Close the electronics case in the forearm of a prosthetic arm, and keep its circuit board from lifting. The datum is the centre of the case's open rim. The case is 78 x 39 mm and 12 mm deep, with ears for four M2 x 16 cap screws at x -33 and 10 mm, y ±22.8 mm; these screws also hold the case down, in 3 mm long inserts right under it. The board, 74.6 x 35.6 mm, lies loose on a narrow ledge with its top 4.8 mm below the rim, and a card socket 72 mm long stands on it to 0.4 mm below the rim. The arm is knocked about in daily use, and 200 are made a year.

At 200 a year a mould for a small cover does not pay, so this is PA12 printed in powder, on edge so that the plate stays flat.

The plate follows the case's outline with its ears and is 1.2 mm thick. A 16 mm screw then passes 13.2 mm of lid and case and has 2.8 mm left for the 3 mm insert.

Two ribs reach down 5.1 mm to the board, 0.3 mm more than the gap. Only its short ends are free, since the socket takes 72 of the 74.6 mm, so each rib is 1 mm thick and flush with the board's end. There it bears over the ledge and does not bend the board. The ribs are 31.6 mm long. Four 2.4 mm holes clear the screws.

A bare plate would not keep the board down at the end away from the screws. The rib there stands 26.8 mm past the screws at x 10 mm. Board, socket and card weigh about 20 g, so a knock of 50 times gravity puts half of that, 4.9 N, on this rib. Bare, the plate has 39 x 1.2³ / 12 = 5.6 mm⁴, and in PA12 at 1700 MPa the rib alone would bend it up by 4.9 x 26.8³ / (3 x 1700 x 5.6) = 3.3 mm. The board would not get that far: it would tilt about its other end, and the chips on the card, only 0.3 mm under the plate, would strike it near the screws once this end was up by about 0.3 x 73.6 / 46.8 = 0.5 mm. The chips would then take the knock. So the plate has two stiffening ribs on its outside, 2 mm wide and 4 mm high, along its whole length at y ±15 mm. With them it has about 108 mm⁴ and bends 0.17 mm; the arm's shell leaves room for them.

At 4.8 mm the two ribs on the board would only touch it, and a print that comes out 0.2 mm short would let it rattle. At 5.1 mm they press it onto its ledge and bend the plate up by 0.3 mm, more than the knock's 0.17 mm, so the board stays down. The lid's ends then stand up to 0.3 mm off the rim, which does no harm inside the shell; the screws are not to be forced to close that gap.

The model, in build123d:

```python
"""Computing lid. Its two inner ribs hold the main board down on the case's ledge, and two outer ones stiffen the plate."""

from build123d import *

BOSS_D = 5.6
CASE = (78, 39, 12)
LID_T = 1.2
CASE_SCREWS = [(x, y) for x in (-33, 10) for y in (-22.8, 22.8)]
MAIN_BOARD = (74.6, 35.6, 1.2)
MAIN_BOARD_Z = 6
BOARD_PRESS = 0.3  # the inner ribs are deeper than the gap to the board by this
STIFFENER_Y, STIFFENER_W, STIFFENER_H = 15, 2, 4
ADD = Mode.ADD
CUT = Mode.SUBTRACT
STANDING = (Align.CENTER, Align.CENTER, Align.MIN)
HERE = Location()


def boss(d, z0, z1, *places, mode=ADD):
    """A cylinder from z0 to z1 along the z of each place."""
    with Locations(*(place * Pos(0, 0, z0) for place in places or [HERE])):
        Cylinder(d / 2, z1 - z0, align=STANDING, mode=mode)


def hole(d, z0, z1, *places):
    boss(d, z0, z1, *places, mode=CUT)


def pad(x0, x1, y0, y1, z0, z1, r=0, at=HERE, mode=ADD):
    """A block whose upright corners have the radius r."""
    with BuildSketch(Plane(at * Pos((x0 + x1) / 2, (y0 + y1) / 2, z0)), mode=Mode.PRIVATE) as plan:
        RectangleRounded(x1 - x0, y1 - y0, r) if r else Rectangle(x1 - x0, y1 - y0)
    extrude(plan.sketch, z1 - z0, mode=mode)


def slab(length, width, z0, z1, r=0, at=HERE, mode=ADD):
    pad(-length / 2, length / 2, -width / 2, width / 2, z0, z1, r, at, mode)


def case_plan(z0, z1):
    slab(*CASE[:2], z0, z1, 2.5)
    for x, y in CASE_SCREWS[::2]:
        slab(BOSS_D, 2 * abs(y) + BOSS_D, z0, z1, 2.7, Pos(x, 0))


with BuildPart() as piece:
    case_plan(0, LID_T)
    for side in (-1, 1):
        slab(1, MAIN_BOARD[1] - 4, MAIN_BOARD_Z + MAIN_BOARD[2] - CASE[2] - BOARD_PRESS, 0, at=Pos(side * (MAIN_BOARD[0] / 2 - 0.5), 0))
        slab(CASE[0], STIFFENER_W, LID_T, LID_T + STIFFENER_H, at=Pos(0, side * STIFFENER_Y))
    hole(2.4, 0, LID_T, *(Pos(*at) for at in CASE_SCREWS))

result = piece.part
```
